A treadle lever is returned by a compression spring. This part runs through the spring and anchors its outer end to the casing. Lengths are along the spring's line, from the anchor.

- Anchor: a lug 9 mm wide with a 5.6 mm cross hole. Its near face is 6.5 mm to one side of the spring's line.
- The spring, 11.5 mm bore, starts from the lever at 31 mm. It is set between 44 and 63 mm long.
- The line passes through a slot in the lever, 7.6 mm wide.
- Beyond the spring come a 0.8 mm seat with a 6.6 mm hole and an M6 wing nut, 4.5 mm thick, set by hand.
- Pull up to 220 N; it swings by half a degree with the lever.
- Needed: 30,000 a year, for indoor use.

A bent rod does the whole job: a hook at one end and a thread at the other. I use S235 wire of 5.3 mm, roll an M6 thread on it, bend it and zinc plate it. The hook drops into the lug's 5.6 mm hole with enough play to swing.

The bend has a 6.5 mm centreline radius, so the hook is straight exactly where the lug begins. Its 17 mm leg passes through the lug and shows about 1.5 mm beyond. The pull is offset from the lug, so bending governs. At the near face it is 220 N × 6.5 mm / 14.6 mm³, about 100 MPa, well under the steel's 235 MPa.

The rod is 100 mm long. At the softest setting the nut's outer face is at 31 + 63 + 0.8 + 4.5, just over 99 mm, so it is still fully on the thread. The thread covers the outer 68 mm.

The part in OpenSCAD (millimetres):

```openscad
// Spring rod.

$fn = 96;

rod_chamfer = 0.6;
wire = 5.3;
thread = 6;
length = 100;
threaded = 68;
leg = 17;
bend = 6.5;

eps = 0.01;

// Rod standing on z = 0, chamfered at its top end
module chamfered_rod(d, h) {
    rotate_extrude()
        polygon([
            [0, 0],
            [d / 2, 0],
            [d / 2, h - rod_chamfer],
            [d / 2 - rod_chamfer, h],
            [0, h]
        ]);
}

module bent_rod() {
    shoulder = length - threaded;

    union() {
        // upright wire
        translate([0, 0, bend - eps])
            cylinder(d = wire, h = shoulder - bend + 2 * eps);

        // bend
        translate([0, bend, bend])
            rotate([0, 90, 0])
                rotate([0, 0, -90])
                    rotate_extrude(angle = 90)
                        translate([bend, 0])
                            circle(d = wire);

        // leg
        translate([0, bend - eps, 0])
            rotate([-90, 0, 0])
                chamfered_rod(wire, leg - bend + eps);

        // threaded end
        translate([0, 0, shoulder])
            chamfered_rod(thread, threaded);
    }
}

bent_rod();
```
